When a child forces a toy's legs, an acetal gear wheel has to slip on its shaft. Design the piece that the wheel slips against: it turns with the shaft, carries the wheel, and is the shaft's bearing in the gear cover. The shaft is a 5 mm hexagon with one corner cut back to 2.2 mm from the axis.

Measure from a 9 mm retaining clip, which takes the thrust. The cover has a 9.8 mm hole from 0.3 to 1.8 mm; from there to 3 mm, screw bosses leave 18 mm across. The wheel's hollow, 25.4 mm wide, opens at 3.6 mm and has its floor at 7.9 mm. On that floor stand six ramps, 1.2 mm high at 45°, 4.4 mm wide at the base, from 6.5 to 10 mm radius. Its bore narrows from 8.1 mm at the floor to 7.95 mm at 15.9 mm. A spring presses with 41 to 48 N, and the clutch passes up to 0.7 N m. It is greased; 120,000 a year.

Three jobs on one axis make one stepped moulding. It is PA6, to run against the acetal wheel.

A 21 mm disc, 2.8 mm thick, lies in the wheel's hollow. Its six notches match the ramps' flanks but are 1.4 mm deep, so the ramps seat on their slopes and never bottom in the notches. At the mean radius of 8.25 mm, 0.7 N m is 85 N, or 14 N on each ramp.

Below the disc an 8 mm sleeve carries the wheel. It has the bore's taper and is 0.15 mm smaller, so the wheel can turn and slide back when it slips. Above, a 12.4 mm hub leads to a 9.6 mm journal, which turns in the cover and bears on the clip.

The keyed hexagon runs through all 15.9 mm. It is cored by two pins that meet in the middle: each half is short enough to need no draft, so the disc doesn't rock on the shaft.

The part in FreeCAD (millimetres):

```python
"""Clutch disc."""

import math
import FreeCAD as App
import Part
from FreeCAD import Vector

DRAFT = 1
PIN_DRAFT = 0.55
PLAY = 0.1
OUTPUT_Z = (1.4, 7.7)
CASE_DEEP = 19.5
HEX = 5
SHAFT_KEY = 2.2  # one corner is milled back to this, so that sensor and legs go on in one position only
BUSH_D = 9.6
BUSH_THICK = 1.5
BUSH_LONG = 3.6
CLIP_SEATS = (-CASE_DEEP - 0.3, OUTPUT_Z[1] + BUSH_LONG, CASE_DEEP + 0.3)  # the face of each groove that is nearer the middle
CLUTCH_Z, CLUTCH_D, CLUTCH_THICK, CLUTCH_HUB, CLUTCH_SLEEVE, WHEEL_HUB = OUTPUT_Z[0] + 2, 21, 2.8, 12.4, 7.8, (11.2, 6)
DOGS, DOG_RADII, DOG_BASE, DOG_HIGH, DOG_RAMP = 6, (6.5, 10), 4.4, 1.2, 45


def keyed_bar(flats, key, start, end, play=0.0):
    """A hexagon whose corner on +X is cut back to key."""
    radius = (flats + play) / 2 / math.cos(math.radians(30))
    x = key + play / 2
    y = (radius - x) * math.tan(math.radians(60))
    points = [Vector(x, y, start)]
    for angle in range(60, 360, 60):
        a = math.radians(angle)
        points.append(Vector(radius * math.cos(a), radius * math.sin(a), start))
    points += [Vector(x, -y, start), points[0]]
    return Part.Face(Part.makePolygon(points)).extrude(Vector(0, 0, end - start))


def boss(d, root, tip, draft=DRAFT):
    """A round boss, d across at its tip, that widens toward its root."""
    high = abs(root - tip)
    return Part.makeCone(d / 2, d / 2 + high * math.tan(math.radians(draft)), high,
                         Vector(0, 0, tip), Vector(0, 0, root - tip))


def dogs(high, inner, outer):
    """The clutch's ramps, which stand on the output wheel's web."""
    tip = DOG_BASE / 2 - high / math.tan(math.radians(DOG_RAMP))
    profile = Part.makePolygon([
        Vector(inner, -DOG_BASE / 2, CLUTCH_Z),
        Vector(inner, -tip, CLUTCH_Z + high),
        Vector(inner, tip, CLUTCH_Z + high),
        Vector(inner, DOG_BASE / 2, CLUTCH_Z),
        Vector(inner, -DOG_BASE / 2, CLUTCH_Z),
    ])
    ramp = Part.Face(profile).extrude(Vector(outer - inner, 0, 0))
    return [ramp.rotated(Vector(0, 0, 0), Vector(0, 0, 1), i * 360 / DOGS) for i in range(DOGS)]


def clutch_sleeve():
    """The disc's round sleeve."""
    return boss(CLUTCH_SLEEVE, CLUTCH_Z, OUTPUT_Z[0] - WHEEL_HUB[1], PIN_DRAFT)


def clutch_notches():
    return dogs(DOG_HIGH + 0.2, DOG_RADII[0] - 0.3, CLUTCH_D / 2 + 1)


def make_clutch_disc():
    """It lies in the wheel's hollow, bears on a clip, and is the shaft's journal in the cover.
    The clip's face is at z = 11.3, and the brief's distances run down from it."""
    back, shoulder = CLUTCH_Z + CLUTCH_THICK, OUTPUT_Z[1] + BUSH_THICK
    journal = Part.makeCylinder(BUSH_D / 2, CLIP_SEATS[1] - shoulder, Vector(0, 0, shoulder))
    rim = [e for e in journal.Edges if e.BoundBox.ZMin > CLIP_SEATS[1] - 0.01]
    journal = journal.makeChamfer(0.4, rim)
    disc = boss(CLUTCH_D, CLUTCH_Z, back)
    disc = disc.fuse(boss(CLUTCH_HUB, back, shoulder))
    disc = disc.fuse(journal)
    disc = disc.fuse(clutch_sleeve()).removeSplitter()
    for notch in clutch_notches():
        disc = disc.cut(notch)
    disc = disc.cut(keyed_bar(HEX, SHAFT_KEY, OUTPUT_Z[0] - WHEEL_HUB[1], CLIP_SEATS[1], PLAY / 2))
    return disc.removeSplitter()


result = make_clutch_disc()
Part.show(result)
```
